- One pole of a robot's charging contact: a sprung contact on the dock touches it, at 19 V and up to 4 A.
- 6,000 a year, two to a robot.
- Lies on a flat plastic pad, 103 mm wide and 68 mm high. The two poles are centred 4 mm above the pad's middle and 25 mm to its left and right. A round socket 10 mm across stands between them, at the same height.
- Held by two M3 threads through the pad, 24 mm apart in height; a cable lug goes on one of them, behind.
- The dock's contact is 6 mm across. The robot may arrive 10 mm off to either side and 15 mm too high or low.
- Wiped, touched and scraped daily for years.

Arrival error sets the size. A 6 mm contact that is 10 mm off needs 13 mm of plate on each side, and 15 mm in height needs 18. I make it 28 x 44 mm. The two plates then stand 22 mm apart, with 6 mm between each and the socket.

Brass carries 4 A without noticeable warming and cuts cleanly. Nickel, 5 µm thick, keeps the face from tarnishing under fingers. The plate is laser cut from 1.5 mm sheet; a stamping die isn't worth it for this plain outline at 6,000 a year.

Screw heads in the contact's path would catch it. Two 3 mm holes therefore take self-clinching studs that finish flush in front and reach through the pad behind. Corners of 4 mm radius and tumbled edges leave nothing sharp to touch.

CAD program (build123d, mm):

```python
"""Charging plate. The origin is the middle of its back, which lies on the pad; y runs up the pad."""

from build123d import *

PLATE_W = 28
PLATE_H = 44
PLATE_T = 1.5
STUD_PITCH = 24


def rounded(plane, width, height, radius, at=(0, 0)):
    with BuildSketch(plane) as sketch:
        with Locations(at):
            RectangleRounded(width, height, radius)
    return sketch.sketch


def holes(plane, *groups):
    """Round holes on a plane, as (diameter, centres)."""
    with BuildSketch(plane) as sketch:
        for d, centres in groups:
            with Locations([tuple(c)[:2] for c in centres]):
                Circle(d / 2)
    return sketch.sketch


with BuildPart() as plate:
    extrude(rounded(Plane.XY, PLATE_W, PLATE_H, 4), PLATE_T)
    extrude(holes(Plane.XY, (3, [(0, side * STUD_PITCH / 2) for side in (-1, 1)])), PLATE_T, mode=Mode.SUBTRACT)

result = plate.part
```
